- Closes the bell of a hand shower and forms the spray.
- Datum: the seal seat inside the bell; distances run outward, towards the bather.
- Bell: M68 x 1 female thread from 2 to 6.5 mm, where its rim ends.
- Seal: O-ring 63 x 2 mm on the seat, squeezed to 1.6 mm.
- Flow: 9 L/min, to be spread evenly over the face.
- Must come out for descaling, yet not by accident, and should not stand out beyond the rim.
- Water to 75 °C, hard in places; polished look.
- 2,000 a year.

An even spray needs many small holes, and small holes want thin metal, while the thread and the seal want thick. So the plate is 4.5 mm thick at the rim and recessed from behind, over 56 mm, to a 1.5 mm web.

There are 60 jets of 1 mm, in rings of 6, 12, 18 and 24 whose radii grow in steps of 6 mm. Their total area is 47 mm², so 9 L/min leaves at about 3.2 m/s.

The rim carries the M68 x 1 thread and presses the O-ring with its rear face. With the ring at 1.6 mm, the front lies 0.4 mm inside the bell's edge. Two blind holes, 2.5 mm across and 2.5 mm deep, take a pin spanner; they lie in the thick rim and do not reach the water.

The plate is turned from CW617N bar, drilled, and chromed with the thread masked.

CAD program (FreeCAD, mm):

```python
"""Spray plate. Z = 0 is its rear face, 1.6 mm outward from the seal seat; outward is -Z."""

import math

import FreeCAD as App
import Part
from FreeCAD import Vector

FINE_LEAD = 0.7
PLATE_D = 68
PLATE_T = 4.5
PLATE_WEB = 1.5
PLATE_RECESS = 56
SPANNER_D, SPANNER_R, SPANNER_DEPTH = 2.5, 30.5, 2.5  # two holes for a pin spanner
JET_D, JET_RINGS = 1, ((8, 6), (14, 12), (20, 18), (26, 24))  # radius and count of each ring of jets

body = Part.makeCylinder(PLATE_D / 2, PLATE_T - FINE_LEAD, Vector(0, 0, -PLATE_T))
lead = Part.makeCone(PLATE_D / 2, PLATE_D / 2 - FINE_LEAD, FINE_LEAD, Vector(0, 0, -FINE_LEAD))
recess = Part.makeCylinder(PLATE_RECESS / 2, PLATE_T - PLATE_WEB, Vector(0, 0, PLATE_WEB - PLATE_T))
plate = body.fuse(lead).cut(recess)

holes = []
for radius, count in JET_RINGS:
    for i in range(count):
        angle = 2 * math.pi * i / count
        position = Vector(radius * math.cos(angle), radius * math.sin(angle), -PLATE_T)
        holes.append(Part.makeCylinder(JET_D / 2, PLATE_T, position))

for x in (SPANNER_R, -SPANNER_R):
    holes.append(Part.makeCylinder(SPANNER_D / 2, SPANNER_DEPTH, Vector(x, 0, -PLATE_T)))

plate = plate.cut(holes).removeSplitter()

result = plate
Part.show(result)
```
